The pink inside of a plush cat's ear is a separate piece, and it gives the ear its shape. Origin: the middle of the ear's opening, at its foot on the head. x runs across, y back into the ear, z up.

The back of the ear is fur. Its inner face is part of an ellipsoid with half axes 22, 15.5 and 41.5 mm, centred at (0, -2, -9). It exists only behind the plane y = 0 and above z = 0. The liner fills this cup and is sewn to the fur. A tuft of pile 29 mm wide and 12.4 mm high stands in the opening, and its foot reaches back to y = 7.

The ear gets pinched, and squashed in the carton, and must spring back without a hard edge. Each cat has a pair of the same piece, which makes 40,000 a year.

Soft PVC suits an ear: it springs back after a squeeze, a needle goes through it, and the pink is in the material.

The outside copies the fur's inner ellipsoid, so the two lie together without a gap. The wall is 1.5 mm at the rim and thins to 1.3 mm high on the back, since the hollow is an ellipsoid with each half axis 1.5 mm shorter. That leaves an opening about 39 mm wide at the foot, and room behind it for the tuft's folded edge.

The liner ends at the plane of the opening and at the head. The ellipsoid's widest section lies 2 mm in front of the opening, so every wall already closes inward from the rim, by about 10° at the sides. A plain two-part mould can therefore release it straight through the opening, with no slides. At the foot the hollow is left open, because the head closes it.

The part in build123d (millimetres):

```python
"""Ear liner."""

from build123d import *

FUR = 1.5  # polyester pile cloth: backing and laid pile
FAR = 300  # well beyond the ear on every side


def zone(x0, x1, y0, y1, z0, z1):
    return Solid.make_box(x1 - x0, y1 - y0, z1 - z0, Plane((x0, y0, z0)))


EAR_HALF, EAR_DEEP, EAR_TALL = 23.5, 17, 43  # half axes of the ear's cup
EAR_CENTRE = (0, -2, -9)
LINER = 1.5


def egg(a, b, c, at=(0, 0, 0)):
    return Pos(*at) * scale(Rot(90, 0, 0) * Solid.make_sphere(1), (a, b, c), about=(0, 0, 0), mode=Mode.PRIVATE)


def ear_form(depth):
    return egg(EAR_HALF - depth, EAR_DEEP - depth, EAR_TALL - depth, EAR_CENTRE)


depth = FUR
wall = LINER

outside, inside = ear_form(depth), ear_form(depth + wall)
with BuildPart() as cup:
    add(outside & zone(-FAR, FAR, 0, FAR, 0, FAR))
    add(inside, mode=Mode.SUBTRACT)

result = cup.part
```
